Electronics in a robot's base lie under a flat 3 mm ABS hatch of 316 × 476 mm with 20 mm corners, over an opening of 276 × 436 mm with 12 mm corners in a plastic cover. The joint must keep out disinfectant that is wiped or drips on it, and survive being opened for service. Twelve M4 screws with sealing heads and nylon patches clamp it, at x = ±148, y = ±67 and ±200, and at x = ±48, y = ±228 from the opening's centre; 200 robots a year need one each.

Two thin sheets are never quite flat between screws up to 134 mm apart, so the seal has to be soft. I take closed-cell EPDM foam, which does not soak up liquid and stands the disinfectants.

It is 3 mm thick and is to be squeezed to 2 mm, which leaves it some spring to follow the sheets. The ring fills the whole 20 mm between the opening and the hatch's edge. The screws pass through its middle in 4.5 mm holes, with almost 8 mm of foam on both sides of each, so liquid that creeps in from the hatch's edge meets a seal before it reaches a screw's hole.

Between two sheets of plain ABS, the foam would get that squeeze only near the screws. Even a soft grade of this foam pushes back with about 20 kPa at 2 mm, which is 0.4 N per mm of the ring. Over 134 mm that would bow a 20 mm strip of 3 mm ABS (E = 2300 MPa, I = 45 mm⁴) by 0.4 × 134⁴ / (384 × 2300 × 45) = 3.2 mm. There is only 1 mm of squeeze to lose, so midway between screws the hatch would barely touch the foam, and liquid could creep in. I therefore ask the hatch's designer for 3 mm aluminium in place of the ABS, powder-coated because chlorine disinfectants pit bare aluminium. Of the cover's designer I ask a 3 mm aluminium frame with the ring's outline, bonded under the cover, with 9 mm holes round the posts that take the screws. Together they add about 1 kg to the robot. The ring fits both, and is cut from the soft grade: each then bows by 0.1 mm, which leaves about 0.8 mm of squeeze. It seals only with both in place.

Nothing in the joint stops the screws at 2 mm, and driven tight they would crush the foam for good. So all twelve are first run down until their heads just touch the loose hatch, and then given one and a half turns each, a half at a time. At a pitch of 0.7 mm that is 1.05 mm, and the nylon patches hold them there. The same must be done after each service.

The ring is cut in one piece, without joints at the corners, on a steel-rule die. An adhesive face keeps it on the cover when the hatch comes off.

CAD program (build123d, mm):

```python
"""Hatch gasket."""

from build123d import *

CLEAR = {3: 3.4, 4: 4.5, 5: 5.5, 6: 6.6, 8: 9}  # clearance holes


def corners(x, y, x0=0, y0=0):
    """Four places, mirrored about (x0, y0)."""
    return [(x0 + i * x, y0 + k * y) for i in (1, -1) for k in (-1, 1)]


FLAT_GASKET_T = 3
HATCH_OPENING, HATCH_SIZE = (276, 436, 12), (316, 476, 20)  # over fuses, board and electronics
HATCH_SCREWS = corners(148, 67) + corners(148, 200) + corners(48, 228)

with BuildPart() as gasket:
    with BuildSketch():
        RectangleRounded(*HATCH_SIZE)
        RectangleRounded(*HATCH_OPENING, mode=Mode.SUBTRACT)
        with Locations(*HATCH_SCREWS):
            Circle(CLEAR[4] / 2, mode=Mode.SUBTRACT)
    extrude(amount=FLAT_GASKET_T)

result = gasket.part
```
